The last bending link of a robot wrist carries the tool's reducer and swings ±128° round a fixed wrist housing. The origin is the wrist centre, y the bend axis, x towards the tool. The housing has a radius of 70 mm about y and fills y = −64 to 55; a flange on its left, 78 mm in diameter, reaches y = 67, and its screw heads y = 73. The housing's neck runs out along −x, about 100 mm in diameter, and flares to 167 mm between x = −162 and −192. The bend reducer bolts on at y = −90: pilot 150 mm, twelve M8 on 182 mm. Opposite, a bearing of 80 mm outside lies at y = 92 to 108, and a shaft seal of the same outside diameter at y = 82 to 90. The tool reducer seats at x = 180: pilot 140 mm, twelve M8 on 166 mm. Two gears, 130 and 94 mm over the teeth, turn at y = 130 to 148 about x = 0 and x = 108. The second one's bearing sleeve, 48 mm in diameter with four M6 on 67 mm, seats at y = 112. Bend torque peaks at 2,500 N m, with 170 kg on the tool side. The rooms hold grease; 300 a year.

Two cheeks, a bridge between them and a closed gear room make a shape that would take many welds. At 300 a year I cast it in ductile iron round one core, with 3 to 7 mm of stock on the seats, and machine it from four sides. The pattern parts at z = 0, and flat faces that stood straight along z, over as much as 110 mm, would tear the sand. So they lean by 2°. On the faces towards the housing that is taken off the metal, which comes to 3.8 mm at the right cheek's rim. On the others it is added, and where these are machined the stock is thickest at the parting.

The cheeks straddle the housing: at the parting, the right one ends at y = −66, the left one starts at 78. The bridge begins in a narrow nose at x = 76, 6 mm off the housing, and widens towards the tool reducer's ring. It is hollow, and that room takes the bevel gears and their grease.

The gear room follows the two gears as a pear shape, with radii of 68 and 50 mm. That leaves 3 mm round the teeth. The wall is 12 mm thick where the cover's screws go in, and thins to 6 mm at the tip of the small end. The face for the cover lies at y = 160.

Peak torque puts 2,500 / (12 × 0.091) = 2.3 kN on each M8 of the bend reducer.

The model, in build123d:

```python
"""Tilting body. J5 is the bend joint, and J6 the tool's."""

import math
from functools import cache
from typing import NamedTuple
from build123d import *

DRAFT = 2  # degrees, both ways from the parting at z = 0
STOCK = 4  # left in cast bores that are machined; the flat faces have 3, and the outer ones their draft besides
LEAD_IN = 1  # chamfer at the mouth of a seat
PRESS, BEARING_PRESS = 0.03, 0.01  # goes onto a pin that is pressed in, and onto the shaft (k5) or off the seat (M6) of a bearing; both together take 0.015 of a C3 bearing's clearance
PITCH = {3: 0.5, 4: 0.7, 5: 0.8, 6: 1, 8: 1.25, 10: 1.5, 12: 1.75, 16: 2, 20: 2.5, 24: 3}
CLEARANCE = {3: 3.4, 4: 4.5, 5: 5.5, 6: 6.6, 8: 9, 10: 11, 12: 13.5, 16: 17.5, 20: 22}
HEAD = {3: 5.5, 4: 7, 5: 8.5, 6: 10, 8: 13, 10: 16, 12: 18, 16: 24, 20: 30}  # ISO 4762
WASHERS = {5: (5.3, 10, 1), 6: (6.4, 12, 1.6), 8: (8.4, 16, 1.6), 10: (10.5, 20, 2), 12: (13, 24, 2.5)}  # ISO 7089: bore, outside, thickness
DOWEL_LENGTH = {6: 24, 8: 20, 10: 24, 12: 24, 16: 32}
BEARINGS = {"6002": (15, 32, 9), "6007": (35, 62, 14), "6010": (50, 80, 16), "6011": (55, 90, 18), "6818": (90, 115, 13), "6902": (15, 28, 7), "HK1516": (15, 21, 16)}
CUT = Mode.SUBTRACT
UP = (Align.CENTER, Align.CENTER, Align.MIN)
SLOPE = math.tan(math.radians(DRAFT))


def facing(way, x=0, y=0, z=0):
    """The plane through a point that looks along "+X", "-Y" and so on. Its own x is the piece's X (Y if it looks along X)."""
    normal = [(way[1] == axis) * (1 if way[0] == "+" else -1) for axis in "XYZ"]
    return Plane((x, y, z), x_dir=(0, 1, 0) if way[1] == "X" else (1, 0, 0), z_dir=normal)


def reverse(plane):
    """The same plane with the same x, looking the other way."""
    return Plane(plane.origin, plane.x_dir, -plane.z_dir)


def under(points):
    """Points of a plane, as its reverse has them."""
    return [(x, -y) for x, y in points]


def housing(bearing):
    return BEARINGS[bearing][1] - BEARING_PRESS


def polar(r, angle):
    return r * math.cos(math.radians(angle)), r * math.sin(math.radians(angle))


def ring(pcd, count, start=0):
    return [polar(pcd / 2, start + 360 * k / count) for k in range(count)]


def box(x0, x1, y0, y1, r=0):
    return [(x0, y0, r), (x1, y0, r), (x1, y1, r), (x0, y1, r)]


def outline(corners):
    """A face in XY through corners (x, y) or (x, y, radius)."""
    stops = []
    for k, corner in enumerate(corners):
        here, radius = Vector(*corner[:2]), corner[2] if len(corner) > 2 else 0
        back, on = ((Vector(*corners[(k + step) % len(corners)][:2]) - here).normalized() for step in (-1, 1))
        half = math.radians(back.get_angle(on)) / 2
        leg = radius / math.tan(half)
        stops.append((here + back * leg, here + (back + on).normalized() * (radius / math.sin(half) - radius), here + on * leg) if radius else (here,))
    edges = []
    for stop, following in zip(stops, stops[1:] + stops[:1]):
        if len(stop) == 3:
            edges.append(Edge.make_three_point_arc(*stop))
        if (following[0] - stop[-1]).length > 1e-6:
            edges.append(Edge.make_line(stop[-1], following[0]))
    return Face(Wire(edges))


def turned(profile, plane=Plane.XY, mode=Mode.ADD):
    """Revolves corners (r, z) or (r, z, radius) about the plane's normal."""
    revolve(plane * (Plane.XZ * outline(profile)), Axis(plane.origin, plane.z_dir), mode=mode)


def slab(corners, z0, z1, plane=Plane.XY, mode=Mode.ADD, edge=0):
    """Corners, from z0 to z1 over the plane, with both rims rounded by edge."""
    block = Solid.extrude(Pos(0, 0, z0) * outline(corners), (0, 0, z1 - z0))
    add(plane.location * (block.fillet(edge, block.edges().filter_by(Plane.XY)) if edge else block), mode=mode)


def across(corners, y0, y1, mode=Mode.ADD, edge=0):
    """Corners (x, z), from y0 to y1."""
    slab(corners, -y1, -y0, Plane.XZ, mode, edge)


def rod(d, z0, z1, plane=Plane.XY, at=((0, 0),), mode=Mode.ADD):
    with Locations(*[plane.location * Pos(x, y, min(z0, z1)) for x, y in at]):
        Cylinder(d / 2, abs(z1 - z0), align=UP, mode=mode)


def steps(*rows, bore=0, edge=0.5):
    """The section of a turned piece. Rows are (diameter, from, to); bore is one diameter, or rows of its own. Outer corners are chamfered."""
    inner = bore if isinstance(bore, list) else [(bore, rows[0][1], rows[-1][2])]
    corners = [(d / 2, z) for d, *ends in rows for z in ends] + [(d / 2, z) for d, *ends in inner for z in ends][::-1]
    section = []
    for before, (r, z), after in zip(corners[-1:] + corners, corners, corners[1:] + corners[:1]):
        into, out = Vector(r - before[0], z - before[1]), Vector(after[0] - r, after[1] - z)
        if r and edge and (r > 7 or (r, z) in corners[: 2 * len(rows)]) and into.cross(out).Z > 0 and min(into.length, out.length) > 2.6 * edge:
            section += [(r - into.normalized().X * edge, z - into.normalized().Y * edge), (r + out.normalized().X * edge, z + out.normalized().Y * edge)]
        else:
            section.append((r, z))
    return section


class Seat(NamedTuple):
    """A machined round face or bore of a casting: its floor lies depth under the plane, and all up to clear above the plane is cut away. A fit has a lead-in."""

    plane: Plane
    d: float
    depth: float = 0
    clear: float = STOCK + 2
    fit: bool = False

    def solids(self):
        r = self.d / 2
        mouth = [(r, -LEAD_IN), (r + LEAD_IN, 0), (0, 0)] if self.fit else [(r, self.clear), (0, self.clear)]
        return [self.plane.location * Solid.revolve(Plane.XZ * outline([(0, -self.depth), (r, -self.depth), *mouth]), 360, Axis.Z)]


class Holes(NamedTuple):
    """Holes from a plane, against its normal. How: "drill", "tap", "ream", or "sink" for a counterbore."""

    plane: Plane
    at: list
    d: float
    depth: float
    how: str = "drill"
    blind: bool = False
    pitch: float = 0  # of a fine thread

    def solids(self):
        bore = Solid.make_cylinder(self.d / 2, self.depth)
        return [self.plane.location * Pos(x, y, -self.depth) * bore for x, y in self.at]


CENTRE = [(0, 0)]


def machined(*features):
    add([solid for feature in features for solid in feature.solids()], mode=CUT)


class Bolts(NamedTuple):
    """A set of socket screws. The plane is the joint face and looks toward the heads, which bear grip above it, or on washers that lie there."""

    plane: Plane
    at: list
    m: int
    grip: float
    length: float
    washers: bool = False

    @property
    def head(self):
        return self.grip + (WASHERS[self.m][2] if self.washers else 0)

    @property
    def thread(self):
        return self.length - self.head + 2 * PITCH[self.m]

    def clear(self, over=0):
        return Holes(self.plane.offset(self.grip + over), self.at, CLEARANCE[self.m], self.grip + over)

    def sunk(self, depth):
        return Holes(self.plane.offset(self.grip + depth), self.at, HEAD[self.m] + 2, depth, "sink", True)

    def tapped(self, through=0):
        return Holes(self.plane, self.at, self.m, through or self.thread, "tap", not through)

    def on(self, plane):
        return self._replace(plane=plane)

    def places(self, frame=Location()):
        return [frame * self.plane.location * Pos(x, y, self.head) for x, y in self.at]

    def threads(self):
        ends = [[tuple(self.plane.from_local_coords((x, y, z))) for z in (0, -self.thread)] for x, y in self.at]
        return [{"male": False, "d": self.m, "pitch": PITCH[self.m], "from": a, "to": b} for a, b in ends]


class Dowels(NamedTuple):
    """Dowel pins that stand half in each of two pieces. The plane is the face of the one in which they are tight."""

    plane: Plane
    at: list
    d: int
    diamond: bool = False  # beside a pilot: its free half bears only along y

    @property
    def length(self):
        return DOWEL_LENGTH[self.d]

    def tight(self, through=0):
        return Holes(self.plane, self.at, self.d, through or self.length / 2, "ream", not through)

    def loose(self, through):
        return Holes(reverse(self.plane), under(self.at), self.d + 2 * PRESS, through, "ream")

    def on(self, plane):
        return self._replace(plane=plane)

    def one(self, k):
        """One pin of a pair. The second is a diamond pin, which bears across the line between the two."""
        here, other = (self.plane.from_local_coords(self.at[n]) for n in (k, 1 - k))
        return Dowels(Plane(here, x_dir=other - here, z_dir=self.plane.z_dir), CENTRE, self.d, k == 1)

    def places(self, frame):
        return [frame * self.plane.location * Pos(x, y) for x, y in self.at]


def zero_hole(plane):
    """One of a pair on the two sides of a joint. A gauge with two pins drops into them when the joint stands at zero"""
    return Holes(plane.offset(1), CENTRE, 6, 9, "ream", True)


class ORing(NamedTuple):
    """An O-ring about Z, squeezed by a fifth or a sixth. Its groove lies at z round a pilot of that diameter, or else in a face at z that looks along +z."""

    bore: float
    cord: float
    z: float
    pilot: float = 0

    @property
    def middle(self):
        return self.z if self.pilot else self.z - 0.3 * self.cord

    def groove(self):
        r, wide = self.bore / 2, self.cord * 4 / 3
        turned(box(r, self.pilot / 2 + 1, self.z - wide / 2, self.z + wide / 2) if self.pilot else box(r, r + wide, self.z - 0.8 * self.cord, self.z), mode=CUT)


PLUG_THREAD = 10
PLUG_PITCH = 1


def plug_hole(plane, depth):
    return Holes(plane, CENTRE, PLUG_THREAD, depth, "tap", pitch=PLUG_PITCH)


def plug_port(plane, depth):
    """A spot face on the plane, and the tapped hole under it."""
    return [Holes(plane.offset(8), CENTRE, 18, 8, "sink", True), plug_hole(plane, depth)]


class Reducer(NamedTuple):
    """The back of the case's flange is z = 0, and the carrier's face looks to +z. Circles are (pitch circle, count, thread)."""

    pilot: float
    rim: float
    back: float
    flange: float
    nose: float
    face: float
    carrier: float
    centre: float
    case_circle: tuple
    carrier_circle: tuple
    dowel: int  # one on each circle, between two screws
    face_seal: tuple = ()  # bore and cord of the O-ring in the face of a carrier that is open to the grease
    through: float = 0  # the grip of screws that pass through the carrier

    @property
    def case_seal(self):
        return ORing(self.pilot - 5, 3, -10, self.pilot)

    @property
    def carrier_seal(self):
        return ORing(*self.face_seal, self.face)

    def case_bolts(self, plane, length, more=0):
        pcd, count, m = self.case_circle
        return Bolts(plane, ring(pcd, count, 180 / count), m, self.flange + more, length)

    def carrier_bolts(self, plane, grip, length):
        pcd, count, m = self.carrier_circle
        return Bolts(plane, ring(pcd, count, 180 / count), m, grip, length)

    def case_dowel(self, bolts):
        return Dowels(bolts.plane, [(self.case_circle[0] / 2, 0)], self.dowel, True)

    def carrier_dowel(self, bolts):
        return Dowels(bolts.plane if self.through else reverse(bolts.plane), [(self.carrier_circle[0] / 2, 0)], self.dowel)

    def input_bearing(self, plane, play=0, mode=Mode.ADD):
        """The ring by which the carrier holds its input."""
        turned(steps((self.centre + 6 + 2 * play, 8 - self.back - play, 18 - self.back + play), bore=self.centre - 3, edge=0), plane, mode)

    def parting(self, play):
        """Between carrier and case: main bearing, ring of pins, main bearing, seal."""
        r, span = self.carrier / 2 + play, self.nose + self.back
        rows = [(0.14, 0), (0.16, 4), (0.3, 4), (0.32, -2), (0.6, -2), (0.62, 4), (0.76, 4), (0.78, 0)]
        return [(r + out * self.carrier / 250, span * part - self.back) for part, out in rows]


WRIST_REDUCER = Reducer(150, 200, 45, 20, 42, 50, 132, 69, (182, 12, 8), (106, 6, 12), 8, (122, 2), 87)
J6_REDUCER = Reducer(140, 186, 38, 16, 32, 40, 124, 31, (166, 12, 8), (104, 6, 10), 8, (68, 3))
J5_FACE, WRIST_LEFT = -60, 55
J5_SEAT = J5_FACE - WRIST_REDUCER.face
CARTRIDGE_D = 48
TRUNNION_BOLTS = Bolts(facing("+Y", y=WRIST_LEFT), ring(67, 4, 45), 6, 12, 20)
J5_COVER_T = 8
J5_CASE = WRIST_REDUCER.case_bolts(facing("-Y", y=J5_SEAT + WRIST_REDUCER.flange), 40, J5_COVER_T)
SIDE_MODULE = 2
SIDE_TEETH = (63, 45)
SIDE_X = SIDE_MODULE * sum(SIDE_TEETH) / 2  # the second gear's axis
CHEEK_IN = 78
POCKET_FLOOR = 112
CHEEK_OUT = 160
PEAR, CHAMBER = (80, 102, 62, 130), (68, SIDE_X, 50, 110)  # the side cover and the room under it: radius about J5, middle and radius of the small end, radius of the waist
J6_SEAT = 180
J6_CASE = J6_REDUCER.case_bolts(facing("+X", J6_SEAT), 30)
CARTRIDGE_BOLTS = Bolts(facing("+Y", SIDE_X, POCKET_FLOOR), TRUNNION_BOLTS.at, 6, 8, 20)
SIDE_COVER_BOLTS = Bolts(facing("+Y", y=CHEEK_OUT), [polar(PEAR[0] - 6.5, a) for a in range(66, 300, 57)] + [(PEAR[1], side * (PEAR[2] - 6.5)) for side in (1, -1)], 5, 6.5, 20)
TILT_FACES = [(SIDE_COVER_BOLTS.plane, box(-PEAR[0] - 2, PEAR[1] + PEAR[2] + 2, -PEAR[0] - 2, PEAR[0] + 2), 2 * STOCK)]
TILT_SEATS = [
    Seat(J5_CASE.plane, 236, clear=10),
    Seat(J5_CASE.plane, WRIST_REDUCER.pilot, 25, fit=True),
    Seat(facing("+Y", y=POCKET_FLOOR), 96),
    Seat(facing("+Y", y=POCKET_FLOOR), housing("6010"), POCKET_FLOOR - CHEEK_IN + 1, fit=True),
    Seat(CARTRIDGE_BOLTS.plane, 96),
    Seat(CARTRIDGE_BOLTS.plane, CARTRIDGE_D, 72, fit=True),
    Seat(J6_CASE.plane, 204, clear=10),
    Seat(J6_CASE.plane, J6_REDUCER.pilot, J6_REDUCER.back + 1, fit=True),
]
J6_PLUGS = [(facing("-Y", 133, -85, z), 32) for z in (-38, 38)]  # filler and drain of J6's reducer and mitres
TILT_HOLES = [
    *(bolts.tapped() for bolts in (J5_CASE, J6_CASE, CARTRIDGE_BOLTS, SIDE_COVER_BOLTS)),
    WRIST_REDUCER.case_dowel(J5_CASE).tight(),
    J6_REDUCER.case_dowel(J6_CASE).tight(),
    *(holes for port in J6_PLUGS for holes in plug_port(*port)),
    zero_hole(facing("+Z", 0, 95, PEAR[0])),
    zero_hole(facing("+Z", 168, 0, 97)),
]


def pear(sizes=PEAR, more=0):
    """The outline of the gear chamber on the wrist's left side."""
    large, x, small, waist = sizes
    with BuildSketch() as sketch:
        Circle(large + more)
        with Locations((x, 0)):
            Circle(small + more)
        fillet([v for v in sketch.vertices() if abs(v.Y) > 1], waist - more)
    return sketch.sketch


def leaning(low, high, far=120):
    """The section of a casting between two flat faces. They stand at low and high on the parting, z = 0, and lean towards each other above and below it by the draft."""
    by = far * SLOPE
    return [(low, 0), (low + by, -far), (high - by, -far), (high, 0), (high - by, far), (low + by, far)]


@cache
def tilt_skin():
    """Each piece is drawn too long, and then cut to its leaning faces."""
    right = J5_CASE.plane.origin.Y
    with BuildPart() as cheek:
        turned([(0, right - 9), (108, right - 9), (110, -64, 12), (0, -64)], facing("+Y"))
        slab(leaning(right - 7, -66), -120, 120, Plane.YZ, Mode.INTERSECT)
    with BuildPart() as bridge:
        across([(76, 0), (76.5, -12, 6), (124, -73, 10), (160, -73), (162.6, 0), (160, 73), (124, 73, 10), (76.5, 12, 6)], -90, CHEEK_IN + 8)
        slab(leaning(-88.6, CHEEK_IN + 6.6), 70, 170, Plane.YZ, Mode.INTERSECT)
        turned([(0, 128), (69, 128), (97, 152, 12), (97, J6_SEAT + 8), (0, J6_SEAT + 8)], facing("+X"))
        across(leaning(70, J6_SEAT + 6.5), -100, 100, Mode.INTERSECT)
    with BuildPart() as skin:
        extrude(facing("+Y", y=CHEEK_IN - 2) * pear(), CHEEK_OUT + 10 - CHEEK_IN, dir=(0, 1, 0))
        slab(leaning(CHEEK_IN, CHEEK_OUT + 6), -100, 180, Plane.YZ, Mode.INTERSECT)
        add(cheek.part)
        add(bridge.part)
    return skin.part


@cache
def tilt_room():
    with BuildPart() as room:
        rod(WRIST_REDUCER.pilot - 2 * STOCK, -100, -60, facing("+Y"))
        rod(BEARINGS["6010"][1] - 2 * STOCK, 70, 120, facing("+Y"))
        extrude(facing("+Y", y=POCKET_FLOOR + 3) * pear(CHAMBER), 60, dir=(0, 1, 0))
        rod(CARTRIDGE_D - 2 * STOCK, 30, 120, facing("+Y", SIDE_X))
        across([(84, -9, 4), (122, -56, 6), (146, -56), (146, 56), (122, 56, 6), (84, 9, 4)], -56, 42)
        rod(J6_REDUCER.pilot - 2 * STOCK, J6_SEAT - J6_REDUCER.back - 2, J6_SEAT + 10, facing("+X"))
    return room.part


skin = tilt_skin()
room = tilt_room()
seats = TILT_SEATS
holes = TILT_HOLES
faces = TILT_FACES

with BuildPart() as casting:
    add(skin)
    add(room, mode=CUT)
    for plane, corners, clear in faces:
        slab(corners, 0, clear, plane, CUT)
    machined(*(seat for seat in seats if not seat.fit))
    machined(*(seat for seat in seats if seat.fit))
    machined(*holes)

result = casting.part
```
